Please design the body of a linear axis, 135 mm wide, 600 a year. Measure x from the centre plane, y from the module's idle end and z from the machine bed. It fills y = 2 to 701.4.

- Two size 15 rails, undersides at z = 18, x = ±38, y = 35 to 620. M4 every 60 from y = 65. The rail at x = +38 is the master.
- Screw supports on the same level: M6 at x = ±45.5, y = 9 and 27.5, and x = ±32, y = 636 and 676. 5 mm pins at x = ±31, y = 12 and 656.
- The nut between the rails is 48 wide and reaches down to z = 13.
- The carriage passes over the sides at z = 48.5. Beside the master rail it reaches down to z = 43, out to x = 57, and from z = 44.5 slopes out to x = 61 at z = 48.5.
- End plate: M4 at x = ±38, z = 12 and x = ±62, z = 41.5. Sensor parts: M4 in the +x side at z = 41.5, y = 76, 216, 356, 496 and 555. Earth wire: the same at y = 572.
- Bed: M6 from below at x = ±38, or M5 from above at x = ±18, every 120 from y = 95 to 575. 8 mm pins at x = 0, y = 155 and 515. Side toe clamps too.

It carries 70 kg and 2,070 N of thrust, indoors.

The section is constant and 600 lengths a year pay for a die, so this is a 6063-T6 extrusion, sawn, milled and anodised. Only the underside, rail seats, shoulder and pin slot need the cutter.

The seats are 18 mm thick. That holds 12 mm M4 threads from above and 11 mm M6 threads from below, and the M6 fall midway between rail screws, so they never meet. Between the seats a 50 mm trough clears the nut by 1 mm each side and 4 mm below. Its floor is 9 mm thick, and M5 heads sunk 5 mm leave 4 mm to clamp on.

A 3 x 3 mm shoulder beside one rail makes it the master. The other rail has none, since two fixed edges would fight each other.

The side walls stop at 47 mm, 1.5 mm under the carriage, and the one beside the master rail clears the carriage's lower edge by 1 mm sideways and, with a 3 mm bevel at its inner top edge, the slope above by 1 mm. They are 4.5 mm thick between z = 26 and 34 and 9.5 mm near the top, where the side and end screws need thread. A groove 7 mm deep along each side takes the toe clamps. One 8 mm hole and one slot fit the bed's pins.

CAD program (FreeCAD, mm):

```python
"""Base. Extruded channel with milled underside and rail seats. y = 0 is the outer face of the idle end plate."""

import math

import FreeCAD as App
import Part
from FreeCAD import Vector

PITCH = {3: 0.5, 4: 0.7, 5: 0.8, 6: 1}
CLEAR = {3: 3.4, 4: 4.5, 5: 5.5, 6: 6.6}
HEAD_ROOM = {3: 6.5, 4: 8, 5: 9.5, 6: 11}
DRILL_ANGLE = 140
RAIL_TAP = (4, 12)
SUPPORT_TAP = (6, 12)
MOUNT_TAP = (6, 11)
SHEET_TAP = (4, 10)


def both(x, others):
    """Places to the left and right of the centre plane."""
    return [(side * x, v) for side in (-1, 1) for v in others]


WIDTH, BODY_L, WALL_H = 135, 710, 47
HALF = WIDTH / 2
END_PLATE_T, DRIVE_PLATE_T, SEAM = 2, 8, 0.6
DRIVE_Y = BODY_L - DRIVE_PLATE_T  # rear face of the bearing housing
BASE_L = DRIVE_Y - SEAM - END_PLATE_T
FOOT_CHAMFER = 2
GROOVE_X, GROOVE_Z = 60.5, (8, 17.5)  # the groove along each side
SIDE_LINES, LINE_W, LINE_DEPTH = (20.5, 25), 2, 0.6
FLOOR_T, TROUGH_X, SEAT_Z, SEAT_X = 9, 25, 18, 53
WALL_X, WALL_LIP_X, WALL_T = 57, 58, 4.5
SHOULDER_W, SHOULDER_H = 3, 3  # datum edge of the master rail
WALL_SCREW_Z = 41.5
END_SCREWS = both(38, [12]) + both(62, [WALL_SCREW_Z])
MOUNT_PITCH = 120
MOUNT_BOLTS = both(18, [95 + MOUNT_PITCH * k for k in range(5)])  # M5 from above
MOUNT_TAPS = both(38, [95 + MOUNT_PITCH * k for k in range(5)])  # M6 from below
LOCATOR_D, LOCATOR_Y, LOCATOR_SLOT = 8, (155, 515), 4  # 8 H7 hole and slot
EARTH_SCREW = (572, WALL_SCREW_Z)
RAIL_X = 38
RAIL_W = 15
RAIL_Y = 35
RAIL_L = 585
RAIL_HOLE_Y = [65 + 60 * k for k in range(10)]
RAIL_SCREWS = both(RAIL_X, RAIL_HOLE_Y)
HOUSING_L, IDLE_L = 80, 20
HOUSING_Y = DRIVE_Y - HOUSING_L
HOUSING_SCREWS, HOUSING_DOWELS = both(32, (14, 54)), both(31, [34])
IDLE_SCREWS, IDLE_FOOT_SCREWS, IDLE_DOWELS = both(45.5, [7]), both(45.5, [25.5]), both(31, [IDLE_L / 2])
FOOT_SCREWS = [(x, y + END_PLATE_T) for x, y in IDLE_FOOT_SCREWS]
SUPPORT_SCREWS = [(x, y + END_PLATE_T) for x, y in IDLE_SCREWS] + [(x, y + HOUSING_Y) for x, y in HOUSING_SCREWS]
SUPPORT_DOWELS = [(x, y + END_PLATE_T) for x, y in IDLE_DOWELS] + [(x, y + HOUSING_Y) for x, y in HOUSING_DOWELS]
DOWEL_D = 5
DOWEL_L = 12
DOWEL_LEAD_IN = 0.3
DOWEL_PRESS_D = DOWEL_D - 0.02  # H6: 0.016 to 0.032 tight on an m6 pin
DOWEL_SEAT = DOWEL_L / 2
SENSOR_RAIL_Y = 46
CLIP_SCREW = (555, WALL_SCREW_Z)
SENSOR_RAIL_SCREWS = [(SENSOR_RAIL_Y + 30 + 140 * k, WALL_SCREW_Z) for k in range(4)]
FACING = {"+Z": Vector(0, 0, 1), "-Z": Vector(0, 0, -1), "-Y": Vector(0, -1, 0), "+X": Vector(1, 0, 0)}


def at(x, y, z, facing="+Z"):
    """A place whose z axis faces that way."""
    return App.Placement(Vector(x, y, z), App.Rotation(Vector(0, 0, 1), FACING[facing]))


def on(facing, level, places):
    """Places on a face: level is its coordinate, and each place gives the other two."""
    k = "XYZ".index(facing[1])
    return [at(*p[:k], level, *p[k:], facing) for p in places]


def mirrored(half):
    """A whole section from its right half, counter-clockwise."""
    return half + [(-c[0], *c[1:]) for c in reversed(half)]


def outline(corners, y):
    """A face across the y axis through corners (x, z) or (x, z, radius)."""
    points = [Vector(c[0], y, c[1]) for c in corners]
    bends = []
    for k, c in enumerate(corners):
        p = points[k]
        if len(c) == 2:
            bends.append([p])
            continue
        r = c[2]
        back = (points[k - 1] - p).normalize()
        ahead = (points[(k + 1) % len(points)] - p).normalize()
        angle = back.getAngle(ahead) / 2
        reach = r / math.tan(angle)
        middle = p + (back + ahead).normalize() * (r / math.sin(angle) - r)
        bends.append([p + back * reach, middle, p + ahead * reach])
    edges = []
    for k, bend in enumerate(bends):
        edges.append(Part.LineSegment(bends[k - 1][-1], bend[0]).toShape())
        if len(bend) == 3:
            edges.append(Part.Arc(*bend).toShape())
    return Part.Face(Part.Wire(edges))


def point_of(d):
    return d / 2 / math.tan(math.radians(DRILL_ANGLE / 2))


def tap_drill(m):
    return round(m - PITCH[m], 1)


def ream_drill(d):
    return round(d - 0.2, 1)


def drill_depth(m, thread):
    return thread + math.ceil(5 * PITCH[m]) / 2


def stepped_hole(d, depth, drill, drilled, lead_in=0):
    point = point_of(drill)
    hole = Part.makeCylinder(d / 2, depth - lead_in, Vector(0, 0, -depth))
    steps = [
        Part.makeCylinder(drill / 2, drilled - depth, Vector(0, 0, -drilled)),
        Part.makeCone(0, drill / 2, point, Vector(0, 0, -drilled - point)),
    ]
    if lead_in:
        steps.append(Part.makeCone(d / 2, d / 2 + lead_in, lead_in, Vector(0, 0, -lead_in)))
    return hole.fuse(steps)


def placed(shape, places):
    """A copy of the shape at each place."""
    return [shape.transformed(place.toMatrix()) for place in places]


def tapped(places, m, thread):
    """Blind tapped holes."""
    return placed(stepped_hole(m, thread, tap_drill(m), drill_depth(m, thread)), places)


def reamed(places, d, depth):
    """Blind reamed dowel holes."""
    return placed(stepped_hole(d, depth, ream_drill(d), depth + 1, DOWEL_LEAD_IN), places)


def bored(places, d, depth):
    """Plain holes, counterbores, and the side's M4 through threads, drawn at 4 mm."""
    return placed(Part.makeCylinder(d / 2, depth, Vector(0, 0, -depth)), places)


def slot(x, y, length, d, height):
    """A slot along y from z = 0, with its length between the end centres."""
    r, y0, y1 = d / 2, y - length / 2, y + length / 2
    edges = [
        Part.LineSegment(Vector(x + r, y0, 0), Vector(x + r, y1, 0)).toShape(),
        Part.Arc(Vector(x + r, y1, 0), Vector(x, y1 + r, 0), Vector(x - r, y1, 0)).toShape(),
        Part.LineSegment(Vector(x - r, y1, 0), Vector(x - r, y0, 0)).toShape(),
        Part.Arc(Vector(x - r, y0, 0), Vector(x, y0 - r, 0), Vector(x + r, y0, 0)).toShape(),
    ]
    return Part.Face(Part.Wire(edges)).extrude(Vector(0, 0, height))


def base_section():
    datum = RAIL_X + RAIL_W / 2
    lines = [c for z in SIDE_LINES for c in ((HALF, z - LINE_W / 2), (HALF - LINE_DEPTH, z), (HALF, z + LINE_W / 2))]
    wall = [(HALF - FOOT_CHAMFER, 0), (HALF, FOOT_CHAMFER), (HALF, GROOVE_Z[0], 0.8), (GROOVE_X, GROOVE_Z[0], 1.5),
            (GROOVE_X, GROOVE_Z[1], 1.5), (HALF, GROOVE_Z[1], 0.8), *lines, (HALF, WALL_H, 1), (WALL_LIP_X + 3, WALL_H, 1),
            (WALL_LIP_X, WALL_H - 3, 1), (WALL_LIP_X, WALL_H - 10, 1), (HALF - WALL_T, WALL_H - 13, 2), (HALF - WALL_T, SEAT_Z + 8, 2),
            (WALL_X, SEAT_Z + 3, 1), (WALL_X, SEAT_Z - 2, 1), (SEAT_X, SEAT_Z - 2, 1), (SEAT_X, SEAT_Z)]
    shoulder = [(datum + SHOULDER_W, SEAT_Z), (datum + SHOULDER_W, SEAT_Z + SHOULDER_H), (datum, SEAT_Z + SHOULDER_H), (datum, SEAT_Z)]
    trough = [(TROUGH_X, SEAT_Z), (TROUGH_X, FLOOR_T, 1.5)]
    return wall + shoulder + mirrored(wall + trough)[len(wall):]


base = outline(base_section(), END_PLATE_T).extrude(Vector(0, BASE_L, 0))
for y0, y1 in ((0, RAIL_Y), (RAIL_Y + RAIL_L, BODY_L)):  # the shoulder ends with the rail
    corner = Vector(RAIL_X + RAIL_W / 2 - 1.5 * SHOULDER_W, y0, SEAT_Z)
    base = base.cut(Part.makeBox(3 * SHOULDER_W, y1 - y0, SHOULDER_H, corner))
base = base.removeSplitter()

holes = tapped(on("+Z", SEAT_Z, RAIL_SCREWS), *RAIL_TAP)
holes += tapped(on("+Z", SEAT_Z, SUPPORT_SCREWS + FOOT_SCREWS), *SUPPORT_TAP)
holes += reamed(on("+Z", SEAT_Z, SUPPORT_DOWELS), DOWEL_PRESS_D, DOWEL_SEAT)
holes += tapped(on("-Y", END_PLATE_T, END_SCREWS), *SHEET_TAP)
holes += bored(on("+X", HALF, [*SENSOR_RAIL_SCREWS, CLIP_SCREW, EARTH_SCREW]), 4, HALF - WALL_LIP_X)
holes += tapped(on("-Z", 0, MOUNT_TAPS), *MOUNT_TAP)
holes += bored(on("+Z", FLOOR_T, MOUNT_BOLTS), CLEAR[5], FLOOR_T)
holes += bored(on("+Z", FLOOR_T, MOUNT_BOLTS), HEAD_ROOM[5], 5)
holes.append(Part.makeCylinder(LOCATOR_D / 2, FLOOR_T, Vector(0, LOCATOR_Y[0], 0)))
holes.append(slot(0, LOCATOR_Y[1], LOCATOR_SLOT, LOCATOR_D, FLOOR_T))

result = base.cut(holes).removeSplitter()
Part.show(result)
```
